This shell covers a servo drive in a robotic thumb and guides its cables; a metal frame inside, the carrier, takes all joint loads. From the joint axis, x runs toward the output, y to the front, z to the drive's tail. The servo is 8 mm thick, z -4.3 to 19.2, x up to 4.6. The frame lies at x over 3, is 14 mm wide but 15.6 mm round the joint axis, and reaches z 23.4. Two legs run down beside the servo to x -2.5, at z 4.8 to 18.9. It has M2 threads in both flanks at x 0, z 12.6; the front one holds a set screw turned from outside. A screw head 3.8 mm wide stands under the frame's tail at y 2.5, z 21.4, down to x 2.9. A lid closes the shell at x -9.8, with tongues 1 mm thick along the flanks at z 9.6 to 15.6. Flat cables, 3.6 x 0.9 mm with plugs fitted, leave the servo at x -7.1. They go out through the lid at the thumb's first joint, through the tail at its middle joint and at the back at its last. The last drive's cable also runs through the middle joint's shell, from the back of the nose to the tail. Room: x up to 6.35, y ±10.2, radius 10.5 round the axis, z up to 27.05, less a neighbour's key at x over 3.4 beyond z 23.95. Used indoors; 30 a year.

With no joint load to carry, the shell can be thin nylon. I print it in PA12 powder, which forms the inner steps and cable ways without tooling at 30 a year.

Outside it has a round nose of 10 mm radius and a tail at 26.9 mm, with walls of 1.5 mm. A notch 3.1 mm long clears the neighbour's key. One countersunk M2 screw in the back pulls the shell and the lid's tongue against the frame's rear flank. All the play, 0.3 mm, is therefore left at the front, and the shell cannot rattle. A 2.4 mm hole in the front wall lets the key reach the set screw.

The plugs are already on the cables, so nothing should need threading. The ways are open toward the lid and 4.9 mm deep, enough for a cable 3.6 mm wide. The tail is open, so that cables run on into the next shell. A mouth at the back of the nose lets the last drive's cable in, and a rib 1.2 mm thick beside it gives a cable tie something to bear on. A slot 1.6 mm wide near the tail is a second way out, for a single cable.

The part in CadQuery (millimetres):

```python
"""Pod. The pod of the thumb's first and last two joints; a slot in its back lets the last lead out."""

import math

import cadquery as cq

HALF_T = 10  # half a finger's thickness, and the radius of barrels and cheeks
SWING_R = 10.5  # room that a barrel or cheek needs round its axis
FIT = 0.15  # play a side in printed pockets
GAP = 0.2  # play a side between printed pieces
M2_CLEAR = 2.4
M2_SINK_D = 4.5
SUNK = 0.3  # a countersunk head under its face
SERVO_L, SERVO_W, SERVO_H = 23.5, 8, 16.8
SERVO_NOSE, SERVO_NOSE_R = 4.3, 2  # axis to the near end of the case, and its corners
SERVO_FLOOR_X, LEAD_X = -12.2, -7.1  # bottom of the case, and where the lead leaves its tail
SERVO_TOP_X = SERVO_FLOOR_X + SERVO_H
SERVO_TAIL = SERVO_L - SERVO_NOSE
SERVO_PLAY = 0.4  # a side; between servo and carrier it is filled with heat-conducting silicone
POD_BACK_X, POD_FACE_X, POD_TAIL = -9.8, 6.2, 26.9
POD_WALL, POD_LEDGE_X = 1.5, 1.8
SEAM = 0.3
KEY_X, KEY_L = 3.2, 3.1  # notch in the tail for the neighbour's key
LOCK_X, LOCK_Z, SLIT_W, SLIT_L = 0, 12.6, 0.5, 3.5  # set screw in the face, and the slit beside it
TONGUE_W = 6
TONGUE_T = 1
CARRIER_W = 14
RIB_X = 3
RIB_START = -2.5
RIB_END = 18.9
LEG_START = 4.8
BEARING_OD = 14
TUBE_WALL, TUBE_BLEND_R = 0.8, 6.5
TUBE_D = BEARING_OD + 2 * TUBE_WALL
LEAD_D = 0.9
LEAD_WIRES = 4
LEAD_W = LEAD_WIRES * LEAD_D
WAY_X = LEAD_X + LEAD_W / 2 + 2 * GAP  # ways in a pod open to its idle side, so that no plug is threaded, and are this deep
TURN_Z = SERVO_TAIL + 2.9  # where a lead turns behind its servo
THUMB_MOUTH = [(-1.5, -1.5), (-SWING_R, -1.5), (-SWING_R, -SWING_R), (-1.5, -SWING_R)]
TIE_RIB_T = 1.2
EXIT_W = 1.6


def slab(x0, x1, y0, y1, z0, z1):
    """A box by its faces."""
    return cq.Workplane(origin=(x0, y0, z0)).box(x1 - x0, y1 - y0, z1 - z0, centered=False)


def carrier_bed(floor):
    """Room for the carrier's plate, from a floor out to the face: a tube blended into a straight lug."""
    tube_r, half = TUBE_D / 2 + FIT, CARRIER_W / 2 + FIT
    blend_y = CARRIER_W / 2 + TUBE_BLEND_R
    blend_reach = TUBE_D / 2 + TUBE_BLEND_R
    blend_z = math.sqrt(blend_reach**2 - blend_y**2)
    neck_y, neck_z = blend_y * tube_r / blend_reach, blend_z * tube_r / blend_reach
    return (
        cq.Workplane("YZ", origin=(floor, FIT, 0))
        .moveTo(half, RIB_END)
        .lineTo(half, blend_z)
        .tangentArcPoint((neck_y, neck_z), relative=False)
        .threePointArc((0, -tube_r), (-neck_y, neck_z))
        .tangentArcPoint((-half, blend_z), relative=False)
        .lineTo(-half, RIB_END)
        .close()
        .extrude(POD_FACE_X - floor)
    )


def pod_shell():
    """Round-nosed shell of a drive module; a screw in its back draws it against the flank of the carrier."""
    inner, half, tongue = HALF_T - POD_WALL, CARRIER_W / 2, TONGUE_W / 2 + FIT
    pod = (
        cq.Workplane("YZ", origin=(POD_BACK_X, 0, 0))
        .moveTo(-HALF_T, 0)
        .threePointArc((0, -HALF_T), (HALF_T, 0))
        .lineTo(HALF_T, POD_TAIL - SEAM)
        .lineTo(HALF_T - SEAM, POD_TAIL)
        .lineTo(SEAM - HALF_T, POD_TAIL)
        .lineTo(-HALF_T, POD_TAIL - SEAM)
        .close()
        .extrude(POD_FACE_X - POD_BACK_X)
        .cut(slab(KEY_X, POD_FACE_X, -HALF_T, HALF_T, POD_TAIL - KEY_L, POD_TAIL))
    )
    # Hollow, with a pad for the screw in its back and a way for leads through its tail
    hollow = (
        cq.Workplane("YZ", origin=(POD_BACK_X, 0, 0))
        .moveTo(-inner, 0)
        .threePointArc((0, -inner), (inner, 0))
        .lineTo(inner, POD_TAIL - POD_WALL)
        .lineTo(-inner, POD_TAIL - POD_WALL)
        .close()
        .extrude(POD_LEDGE_X - POD_BACK_X)
        .cut(slab(POD_BACK_X, POD_LEDGE_X, -HALF_T, -half - TONGUE_T, LOCK_Z - tongue, LOCK_Z + tongue))
    )
    pod = pod.cut(hollow).cut(slab(POD_BACK_X, WAY_X, -inner, inner, TURN_Z, POD_TAIL))
    # Ways for the servo, the carrier's legs, the lid's tongues and the screw head under the carrier's tail, and the bed of the carrier
    servo_half = SERVO_W / 2 + SERVO_PLAY
    servo = (
        slab(POD_BACK_X, POD_FACE_X, -servo_half, servo_half, -SERVO_NOSE - SERVO_PLAY, SERVO_TAIL + SERVO_PLAY)
        .edges("|X and <Z")
        .fillet(SERVO_NOSE_R + SERVO_PLAY)
    )
    pod = (
        pod.cut(servo)
        .cut(slab(POD_BACK_X, POD_FACE_X, -half, half + 2 * FIT, LEG_START - FIT, POD_TAIL - POD_WALL))
        .cut(slab(POD_BACK_X, RIB_X, -half - TONGUE_T, inner, LOCK_Z - tongue, LOCK_Z + tongue))
        .cut(carrier_bed(RIB_X).intersect(slab(RIB_X, POD_FACE_X, -HALF_T, HALF_T, RIB_START - FIT, POD_TAIL)))
        .cut(carrier_bed(SERVO_TOP_X))
    )
    # The countersunk screw's hole in the back and the set screw's hole in the face, and the slit beside it
    return (
        pod.copyWorkplane(cq.Workplane("XZ", origin=(LOCK_X, -HALF_T, LOCK_Z)))
        .cskHole(M2_CLEAR, M2_SINK_D + 2 * SUNK, 90)
        .cut(
            slab(
                KEY_X - SLIT_W / 2, KEY_X + SLIT_W / 2,
                HALF_T - SLIT_W, HALF_T,
                LOCK_Z - SLIT_L / 2, LOCK_Z + SLIT_L / 2,
            )
        )
    )


def pod_with_mouth(mouth):
    """A pod with a mouth for a lead in the back of its nose; the tie round the lead bears on a rib."""
    rib = slab(WAY_X, POD_LEDGE_X, POD_WALL - HALF_T, -SERVO_W / 2 - SERVO_PLAY, 0, TIE_RIB_T)
    way = cq.Workplane("YZ", origin=(POD_BACK_X, 0, 0)).polyline(mouth).close().extrude(WAY_X - POD_BACK_X)
    return pod_shell().union(rib).cut(way)


result = pod_with_mouth(THUMB_MOUTH).cut(
    slab(POD_BACK_X, WAY_X, -HALF_T, 0, TURN_Z - EXIT_W / 2, TURN_Z + EXIT_W / 2)
)
```
